The hinged panel of an operator console closes at its upper edge against a foam seal. Design the bar that carries this seal; 24 a year.

The bar runs between two upright polypropylene cheeks, 750 apart, and lies parallel to the panel, which leans back 25°. Measure along the slope from the panel's upper edge. The foam strip is 743 x 49 and 8 thick. It reaches from about 9 below that edge to 39 above it, and should be squeezed by about a third, which takes some 2 kPa. The bar's face lies 2.5 behind the closed panel's back. The strip must stay in place without glue when the panel opens.

Contact blocks on the panel's back come up to 24 below the edge and swing out past the bar. The cabinet plate overhead meets the plane of the bar's face 45.6 above the edge.

A catch holds the panel shut with 50 N. The seal keeps washing water and fumes from the electrics.

The foam is held by a recess rather than glue, so it can be changed by hand. The recess is 742 x 48, which is 0.5 smaller than the strip on every side, and it grips the strip's edges.

Its depth sets the squeeze. With 3 mm of recess and 2.5 of gap, the 8 mm foam is pressed to 5.5, or by 31%. At about 2 kPa on a lap of 9 x 742 mm this takes some 13 N, well within the catch's 50 N.

The bar is 750 long, to meet both cheeks, and 58.5 wide, which leaves a rim of 6.5 above the recess and of 4 on its other sides. It starts 13 below the panel's edge, 11 clear of the contact blocks, and ends 45.5 above it, 0.1 short of the plate overhead.

With a rim of 4 there too, the bar would leave a slot of 2.6 x 750 under that plate, which the foam doesn't cover, so washing water and fumes could pass over the bar to the electrics. Its upper edge is therefore welded to the plate, which is PP too, along its whole length. The bead runs along the front, on the wider rim, and the foam is pressed in afterwards.

I make it from 10 mm PP plate, which welds to the cheeks and keeps 7 mm under the recess. The router cuts recess and outline in one set-up; the recess's corners have a radius of 5.

CAD program (FreeCAD, mm):

```python
"""Console seat.

The origin is the lower left corner of the bar's face, with y up the slope; the panel's upper edge lies at y = 13.
SEAT_FROM, SEAT_TO and SEAT_TOP count from the bend at the foot of the panel's slope, 214 below that edge.
"""

import FreeCAD as App
import Part
from FreeCAD import Vector

WALL = 10
SEAL_GROOVE = 3
SEAL_LAND = 4
CONSOLE_W = 750
SEAT_FROM = 201
SEAT_TO = 257
SEAT_TOP = 259.5  # past the recess's land, the bar goes on to its weld under the cabinet plate


def console_seal_strip(grip):
    edge = SEAL_LAND - grip
    strip = Part.makeBox(
        CONSOLE_W - 2 * edge,
        SEAT_TO - SEAT_FROM - 2 * edge,
        SEAL_GROOVE,
        Vector(edge, edge, -SEAL_GROOVE),
    )
    corners = [e for e in strip.Edges if e.BoundBox.ZLength > SEAL_GROOVE / 2]
    return strip.makeFillet(5 + grip, corners)


seat = Part.makeBox(CONSOLE_W, SEAT_TOP - SEAT_FROM, WALL, Vector(0, 0, -WALL))

result = seat.cut(console_seal_strip(0))
Part.show(result)
```
